When a conveyor jams, its gearmotor rocks and a steel arm drops by up to 2.5° about the drive shaft. An M18 inductive sensor with 5 mm range must see that, and this part holds it. From the shaft's axis, the sensor's axis lies 251 mm back and 70 mm up, level with the arm's top edge at rest. It looks at the arm's far face from 3 mm. That face is 91.4 mm out from the frame's side plate, so the support has to pass over the arm. The side plate can be tapped M8 between 40 mm below the shaft's height and 65 above it. The trip point is set on each machine, by up to 4 mm up or down. Dry hall, 400 a year.

The bracket is a bridge: a foot on the side plate, a web over the arm, and a flange hanging down beyond it. One strip of 3.04 mm steel does this with two bends; it is laser-cut, bent and zinc-plated.

The web rises outward and passes about 30 mm above the arm's edge. The flange is 110 mm from the side plate and has an 18.5 mm hole, in which the sensor's two nuts set the 3 mm gap.

The foot spreads to 160 mm, with its two M8 screws 132 mm apart, so the bracket tilts little when it is adjusted: by 4° at most, with one screw at the top of its slot and the other at the bottom. The sensor is only 5 mm from midway between them, so such a tilt shifts its height by less than 0.5 mm. Their slots are 9 by 17 mm and upright, which gives the 4 mm each way. At rest the sensor is half covered. At 2.5° the arm's edge drops 251 x sin 2.5° = 11 mm, more than the sensor's 9 mm radius, and leaves it bare. With the sensor set 4 mm down, the lowest 2 mm stay covered, which is under a tenth of its face and too little for it to see from 3 mm.

The part in build123d (millimetres):

```python
"""Sensor bracket.

y (forward) and z (up) are measured from the drive shaft's axis. x = 0 is the middle of the belt:
the side plate's outer face is at x = -240, and the bracket reaches out from it toward -x.
"""

from math import acos, sin, tan
from build123d import *

GA11 = 3.04
HEAVY_BEND_R = 8  # inside radius of bends in plate over 6
CLEAR = {6: 6.6, 8: 9, 10: 11, 12: 13.5, 14: 14.5, 16: 18}
FRAME_X = 240
TORQUE_ARM_W = 140
SENSOR_D = 18
OVERLOAD_SENSOR_AT = (-251, TORQUE_ARM_W / 2)
SENSOR_WEB_Z = 108
SENSOR_FLANGE_X = -350
SENSOR_BRACKET_W, SENSOR_FOOT_Y, SENSOR_SCREW_Y, SENSOR_SCREW_Z = 92, (-326, -166), (-180, -312), 55
SENSOR_SET = 4
X, Y, Z = Vector(1, 0, 0), Vector(0, 1, 0), Vector(0, 0, 1)
UP = (Align.CENTER, Align.CENTER, Align.MIN)
CUT = Mode.SUBTRACT


def facing(point, way):
    """A place whose z points that way: a screw's head, a nut's free face."""
    way = Vector(way)
    return Plane(point, x_dir=X if abs(way.X) < 1e-9 else Z.cross(way), z_dir=way).location


SENSOR_BRACKET_SCREWS = [facing((-FRAME_X - GA11, y, SENSOR_SCREW_Z), -X) for y in SENSOR_SCREW_Y]


def outline(points):
    """A face through corners (u, v) or rounded corners (u, v, radius)."""
    corners, runs = [Vector(*p[:2]) for p in points], []
    for k, p in enumerate(points):
        here = corners[k]
        if len(p) == 2:
            runs.append([here])
            continue
        back, on = (corners[k - 1] - here).normalized(), (corners[(k + 1) % len(points)] - here).normalized()
        half = acos(back.dot(on)) / 2
        runs.append([here + back * (p[2] / tan(half)), here + (back + on).normalized() * (p[2] / sin(half) - p[2]), here + on * (p[2] / tan(half))])
    edges = []
    for run, following in zip(runs, runs[1:] + runs[:1]):
        if len(run) == 3:
            edges.append(Edge.make_three_point_arc(*run))
        if (run[-1] - following[0]).length > 1e-6:
            edges.append(Edge.make_line(run[-1], following[0]))
    return Face(Wire(edges))


def rect(u0, u1, v0, v1, radius=0):
    return [(u, v, radius) if radius else (u, v) for u, v in ((u0, v0), (u1, v0), (u1, v1), (u0, v1))]


def bend_radius(t):
    return t if t < 6 else HEAVY_BEND_R


def bent(line, t):
    """Corners of a sheet's section along its middle line; a bend has the usual inside radius unless its point gives one."""
    points = [Vector(*p[:2]) for p in line]
    ways = [(b - a).normalized() for a, b in zip(points, points[1:])]
    faces = {1: [], -1: []}
    for given, point, before, after in zip(line, points, ways[:1] + ways, ways + ways[-1:]):
        across, turn = Z.cross(before + after) / (1 + before.dot(after)), before.cross(after).Z
        for side, face in faces.items():
            corner = point + across * (side * t / 2)
            radius = (given[2] if len(given) == 3 else bend_radius(t)) + t * (turn * side < 0)
            face.append((corner.X, corner.Y, radius) if abs(turn) > 1e-6 else (corner.X, corner.Y))
    return faces[1] + faces[-1][::-1]


def prism(axis, points, start, end, mode=Mode.ADD):
    """Extrudes an outline along an axis; it is given in (y, z) for "x", (x, z) for "y" and (x, y) for "z"."""
    plane, way = {"x": (Plane.YZ, X), "y": (Plane.XZ, Y), "z": (Plane.XY, Z)}[axis]
    extrude(Pos(way * start) * (plane * outline(points)), abs(end - start), dir=way * (end - start), mode=mode)


def boss(places, d, height, mode=Mode.ADD):
    with Locations(*places):
        Cylinder(d / 2, height, align=UP, mode=mode)


def drill(places, d, depth=20):
    """Holes under the heads of screws."""
    boss([p * Pos(0, 0, -depth) for p in places], d, depth + 1, CUT)


def slot(places, d, length, depth=20, angle=0):
    """Slots under the heads of screws, along each place's x or at an angle to it."""
    with BuildSketch(*[p * Pos(0, 0, 1) for p in places], mode=Mode.PRIVATE) as slots:
        SlotOverall(length, d, rotation=angle)
    extrude(slots.sketch, -depth - 1, mode=CUT)


(y, z), half = OVERLOAD_SENSOR_AT, SENSOR_BRACKET_W / 2
near, far = -FRAME_X - GA11 / 2, SENSOR_FLANGE_X - GA11 / 2
with BuildPart() as p:
    prism("y", bent([(near, SENSOR_SCREW_Z + 7), (near, SENSOR_SCREW_Z + 25), (far, SENSOR_WEB_Z), (far, SENSOR_WEB_Z - 16)], GA11), y - half, y + half)
    prism("x", [(y - half, SENSOR_WEB_Z - 16), (y - 14, z - 18, 10), (y + 14, z - 18, 10), (y + half, SENSOR_WEB_Z - 16)], SENSOR_FLANGE_X, SENSOR_FLANGE_X - GA11)
    prism("x", rect(*SENSOR_FOOT_Y, SENSOR_SCREW_Z - 15, SENSOR_SCREW_Z + 15, 4), -FRAME_X, -FRAME_X - GA11)
    slot(SENSOR_BRACKET_SCREWS, CLEAR[8], CLEAR[8] + 2 * SENSOR_SET, angle=90)
    drill([facing((SENSOR_FLANGE_X, y, z), X)], SENSOR_D + 0.5)  # sensor M18

result = p.part
```
